A robot's waist must not turn past 168° either way, or its cables wind up. A hardened pin in the turning arm does the stopping; we need the fixed part that it hits.

Datum: the waist axis and the top face of the reducer's flange. The flange has M5 screws on a 132 circle, every 30°. You may use two neighbouring ones, and they must go on clamping the reducer. At the arm's zero the pin stands exactly opposite the midpoint between them. Inside, the reducer's body rises to 115 diameter. Outside, a bore of 150 surrounds the flange. The pin is 8 mm thick, runs on a 125 circle, and ends 6 mm above the flange. The arm's underside turns 12 mm above it.

The waist drive can press with 265 N m, and a blow at teaching speed must do no harm. Greasy, enclosed space. Sixty a year.

At a radius of 62.5 mm, 265 N m becomes a force of 4,240 N on the pin. The block is C45 flat bar, milled, tumbled and blackened. The round pin meets its flat flank along a line, 5 mm long, by which pin and block overlap. If the steel stayed elastic, the pressure there would peak at about 2,800 MPa (Hertz), so the hardened pin marks the softer block. The mark grows until it carries the force at about 1,000 MPa, three times the yield stress of C45: it is then 4,240 / (5 × 1,000) = 0.85 mm wide and 0.85² / (8 × 4) = 0.02 mm deep. That shifts the stop by only 0.02°, so C45 will do without hardening.

The foot is a curved strip, 16 mm wide and 5 mm thick, that follows the flange between body and bore. The pin crosses it with 1 mm to spare, so the two M5 screws are countersunk flush. They share the force at about 4,240 / 28 = 150 MPa of shear, before counting friction.

Between the screws a nose rises to 11 mm, 1 mm under the arm. Its flanks are not radial. Each lies 4 mm, the pin's radius, inside a line 12° from the middle. The pin therefore meets it at 180 − 12 = 168°, and squarely, along its full contact height.

The part in FreeCAD (millimetres):

```python
"""Waist stop."""

import math
import FreeCAD as App
import Part
from FreeCAD import Vector

WAIST_UNIT = dict(od=147, pcd=132, screws=12, m=5, body=115)
WAIST_STOP = dict(base=5, height=11, pin=8)  # the block's foot, its nose's height; the pin's diameter
STOP_ANGLE = 168
CLEAR = {2.5: 2.9, 3: 3.4, 4: 4.5, 5: 5.5, 6: 6.6, 8: 9, 10: 11}


def polar(r, angle, z=0):
    a = math.radians(angle)
    return Vector(r * math.cos(a), r * math.sin(a), z)


def drilled(shape, places, d, depth):
    for place in places:
        shape = shape.cut(Part.makeCylinder(d / 2, depth, place - Vector(0, 0, depth)))
    return shape


def countersunk(shape, places, m, depth):
    shape = drilled(shape, places, CLEAR[m], depth)
    h = 0.62 * m + 0.5
    for place in places:
        shape = shape.cut(Part.makeCone(m / 2, 1.12 * m + 0.5, h, place + Vector(0, 0, 0.5 - h)))
    return shape


unit = WAIST_UNIT
stop = WAIST_STOP
flush = True

half = math.radians(180 - STOP_ANGLE)
apex = stop["pin"] / 2 / math.sin(half)
angle = 180 / unit["screws"]
screws = [polar(unit["pcd"] / 2, side * angle, stop["base"]) for side in (-1, 1)]

# Curved slot along the screw circle, with round ends
r = unit["pcd"] / 2
w = (unit["pcd"] - unit["body"] - 1) / 2
end_low = polar(r, -angle) + polar(w, -angle - 90)
end_high = polar(r, angle) + polar(w, angle + 90)
foot = Part.Wire([
    Part.Arc(polar(r + w, -angle), polar(r + w, 0), polar(r + w, angle)).toShape(),
    Part.Arc(polar(r + w, angle), end_high, polar(r - w, angle)).toShape(),
    Part.Arc(polar(r - w, angle), polar(r - w, 0), polar(r - w, -angle)).toShape(),
    Part.Arc(polar(r - w, -angle), end_low, polar(r + w, -angle)).toShape(),
])
piece = Part.Face(foot).extrude(Vector(0, 0, stop["height"]))

# Above the foot only the wedge of the nose stays
tip = Vector(apex, 0, 0)
low, high = [Vector(apex + unit["od"], side * unit["od"] * math.tan(half), 0) for side in (-1, 1)]
nose = Part.Face(Part.makePolygon([tip, low, high, tip])).extrude(Vector(0, 0, 2 * stop["height"]))
waste = Part.makeBox(unit["od"], unit["od"], stop["height"], Vector(0, -unit["od"] / 2, stop["base"]))
piece = piece.cut(waste.cut(nose))

if flush:
    piece = countersunk(piece, screws, unit["m"], stop["base"])
else:
    piece = drilled(piece, screws, CLEAR[unit["m"]], stop["base"])

result = piece
Part.show(result)
```
